- Top of a robot's column: it holds the drive that turns the whole arm, which hangs below it.
- Datum: column axis, z = 0 on the top of the sleeve beneath.
- Sleeve: Ø94 outside, Ø77 bore, with a Ø79.5 pilot bore 2.5 mm deep at its top. Six M4 screws come up through it on an 86 mm circle, with a Ø3 dowel standing 4 mm proud on the same circle.
- Drive: Ø76 case, put in from below; Ø60 spigot, 8 mm long, whose end is flush with the collar's top. Six M3 screws from below and a Ø3 dowel on a 68 mm circle.
- The arm's foot, 100 mm wide, round in front and reaching 67 mm back from the axis, turns 2 mm above the top face, at z = 31.
- A loose Ø3 pin must pass through on the 68 mm circle to mark the axis's zero.
- Angles, anticlockwise from +x as seen from above: M4 screws at 30° and every 60° from there; M3 screws at 22.5°, 112.5°, 157.5°, 202.5°, 292.5° and 337.5°; both dowels at 180°; zero pin at 0°.
- Loads: 80 N m tilting, 60 N m about the axis.
- Yearly need: 300.

Everything here is round about one axis, and the drive must stand true to the sleeve. So I turn the collar from 6061 bar, drill it from below, and paint only its outside, since the fits have no room for paint.

A pilot 2 mm long enters the sleeve with 0.04 mm of play on the diameter. Above it the wall is 8.5 mm thick, from the Ø77 bore to Ø94, which leaves 2.5 mm of metal between the bore and the M4 threads, and about 2 mm outside them. The threads are 9.5 mm deep.

At the top an 8 mm floor with a Ø60 hole is the drive's seat. It is as thick as the spigot is long, and the M3 threads run through all of it. The Ø76 case passes up the Ø77 bore. Outside, the collar narrows from Ø94 to Ø90 in a soft sweep. The dowel hole from the sleeve is reamed 0.03 mm over, since that dowel is already tight in the sleeve.

CAD program (build123d, mm):

```python
"""Column collar. The sleeve's top, z = 0 in the brief, is at z = 100 here."""

import math
from dataclasses import dataclass
from build123d import *

FIT = 0.04
LEAD = 0.3
SLIP = 0.03                                  # the sleeve's dowel is tight in the sleeve, and its hole here is reamed so much over
DRAFT = 1.5
PITCH = {2: 0.4, 2.5: 0.45, 3: 0.5, 4: 0.7, 5: 0.8, 6: 1, 16: 1.5}
COLUMN_R, SLEEVE_TOP, COLUMN_TOP = 47, 100, 129
COLLAR_TOP_R, COLLAR_KNEE, COLLAR_SWEEP = 45, 14, 150
COLUMN_BORE_R = 38.5
COLUMN_PILOT_R = 39.75
COLUMN_BOLT_R = 43


@dataclass(frozen=True)
class Size:
    name: str
    case_d: float        # gear case and mounting flange
    motor_d: float       # motor housing and rear cover
    spigot_d: float      # pilot in the link
    bolt_r: float
    bolt: tuple          # thread, mounting length, tie length
    dowel: tuple
    flange_t: float
    bearing: tuple       # crossed roller: bore, outside, width
    seal: tuple          # shaft, outside
    out_r: float
    out_screw: tuple     # standard, thread, length
    recess_d: float
    carrier_r: float
    carrier_bolt: tuple
    drive_pin: float
    case_l: float
    gears: tuple         # module, pinion teeth, planet teeth, ring pins
    stator: tuple        # outside, bore, length of the stack
    torque: tuple        # of the motor, N m, rated and peak
    brake: tuple         # outside, disc, radius of its screws, N m
    lead_r: float        # the motor's leads pass outside the brake
    post_z: float        # where the board's posts stand, above the motor's rear wall
    pilot_r: float       # centres the reducer's ring of pins in the gear housing

    @property
    def bearing_back(self):
        return BEARING_Z + self.bearing[2]

    @property
    def case_z(self):
        return self.bearing_back + 1

    @property
    def rim_z(self):
        return self.case_z + CASE_PILOT_H

    @property
    def motor_z(self):
        return self.case_z + self.case_l

    @property
    def stack_z(self):
        return STACK_Z[1] - self.stator[2], STACK_Z[1]

    @property
    def shield_d(self):
        return self.motor_d

    @property
    def ratio(self):
        return round(1 + self.gears[2] / self.gears[1] * self.gears[3])


BRAKE_H = 10
LARGE = Size("Large", 76, 60, 60, 34, (3, 35, 25), (3, 30), 5.5, (30, 55, 10), (45, 52), 18, ("ISO4762", 4, 12), 26, 9.5, (3, 20), 4, 15,
             (0.6, 14, 35, 40), (55, 36, 11), (0.3, 0.75), (46, 34, 20, 0.6), 25, BRAKE_H, 31)
SEAT_T = 8
BEARING_Z = -3
CASE_PILOT_H = 3
MOUNT_ANGLES = (22.5, 67.5, 157.5, 202.5, 247.5, 337.5)
DOWEL_ANGLE = 180
STACK_Z = (9.5, 17.5)
UP = (0, 0, 1)
DOWN = (0, 0, -1)


def polar(r, angle):
    return r * math.cos(math.radians(angle)), r * math.sin(math.radians(angle))


def ring(r, angles, z=0):
    return [(*polar(r, a), z) for a in angles]


def slope(height, angle=DRAFT):
    return height * math.tan(math.radians(angle))


def section(corners):
    """Half section for a revolve about z. A corner is (r, z), (r, z, chamfer) or (r, z, -radius)."""
    with BuildSketch(Plane.XZ) as half:
        with BuildLine():
            Polyline([c[:2] for c in corners], close=True)
        make_face()
        for r, z, size in (c for c in corners if len(c) == 3):
            corner = half.vertices().sort_by_distance((r, z, 0))[0]
            chamfer(corner, size) if size > 0 else fillet(corner, -size)
    return half.sketch


@dataclass
class Holes:
    """Like holes, entered at the points and running along one direction."""
    name: str
    points: list
    along: tuple
    d: float
    depth: float
    kind: str = "drill"      # drill, tap or ream
    blind: bool = False
    seat: tuple = None       # counterbore: diameter, depth
    sink: float = 0          # diameter of a 90 degree countersink

    @property
    def core(self):
        return round(self.d - PITCH[self.d], 2) if self.kind == "tap" else round(self.d - 0.2, 1) if self.kind == "ream" else self.d

    @property
    def core_depth(self):
        return self.depth + self.blind * {"tap": 2 * PITCH.get(self.d, 0), "ream": 0.6, "drill": 0}[self.kind]

    @property
    def mouth(self):
        return self.sink or (self.d + 2 * LEAD if self.kind == "ream" else 0)

    def cutter(self):
        r, core = self.d / 2, self.core / 2
        if self.seat:
            corners = [(0, -1), (self.seat[0] / 2, -1), (self.seat[0] / 2, self.seat[1]), (r, self.seat[1])]
        elif self.mouth:
            corners = [(0, -0.1), (self.mouth / 2 + 0.1, -0.1), (r, self.mouth / 2 - r)]
        else:
            corners = [(0, -0.1), (r, -0.1)]
        corners += [(r, self.depth)]
        if self.core_depth > self.depth:
            corners += [(core, self.depth), (core, self.core_depth)]
        corners += [(0, self.core_depth + self.blind * slope(core, 31))]
        with BuildPart() as tool:
            revolve(section(corners), Axis.Z)
        return tool.part

    def places(self):
        return [Location(Plane(p, z_dir=self.along)) for p in self.points]


def drill(table):
    for holes in table:
        cutter = holes.cutter()
        with Locations(*holes.places()):
            add(cutter, mode=Mode.SUBTRACT)


def moved(frame, points):
    return [tuple((frame * Pos(*p)).position) for p in points]


def way(frame, direction):
    return tuple((frame * Pos(*direction)).position - frame.position)


def seat_holes(size, frame, thick=SEAT_T):
    """What a link has for a drive that stands on it; frame is the drive's."""
    return [Holes("drive screws", moved(frame, ring(size.bolt_r, MOUNT_ANGLES)), way(frame, DOWN), size.bolt[0], thick, "tap"),
            Holes("drive dowel", moved(frame, ring(size.bolt_r, [DOWEL_ANGLE])), way(frame, DOWN), size.dowel[0], thick, "ream")]


def zero_hole(size, point, along, depth, blind=False):
    """Each axis has two of these, in line when it stands at zero. A loose pin goes through both while a new drive learns its encoder's offset"""
    return Holes("zero pin", [point], along, size.dowel[0], depth, "ream", blind)


COLUMN_ANGLES, COLUMN_DOWEL_ANGLE = range(30, 360, 60), 180
A1_SEAT = Location(Plane((0, 0, COLUMN_TOP - SEAT_T), (1, 0, 0), DOWN))
COLLAR_PROFILE = [(COLUMN_BORE_R, SLEEVE_TOP - 2), (COLUMN_PILOT_R - FIT / 2, SLEEVE_TOP - 2, LEAD), (COLUMN_PILOT_R - FIT / 2, SLEEVE_TOP),
                  (COLUMN_R, SLEEVE_TOP, LEAD), (COLUMN_R, SLEEVE_TOP + COLLAR_KNEE, -COLLAR_SWEEP), (COLLAR_TOP_R, COLUMN_TOP, 0.5),
                  (LARGE.spigot_d / 2, COLUMN_TOP, LEAD), (LARGE.spigot_d / 2, COLUMN_TOP - SEAT_T, 0.5), (COLUMN_BORE_R, COLUMN_TOP - SEAT_T)]
COLLAR_HOLES = [
    Holes("column screws", ring(COLUMN_BOLT_R, COLUMN_ANGLES, SLEEVE_TOP), UP, 4, 9.5, "tap", True),
    Holes("sleeve dowel", ring(COLUMN_BOLT_R, [COLUMN_DOWEL_ANGLE], SLEEVE_TOP), UP, 3 + SLIP, 4.5, "ream", True),
    *seat_holes(LARGE, A1_SEAT), zero_hole(LARGE, (LARGE.bolt_r, 0, COLUMN_TOP - SEAT_T), UP, SEAT_T)]
profile = COLLAR_PROFILE
holes = COLLAR_HOLES

with BuildPart() as piece:
    revolve(section(profile), Axis.Z)
    drill(holes)

result = piece.part
```
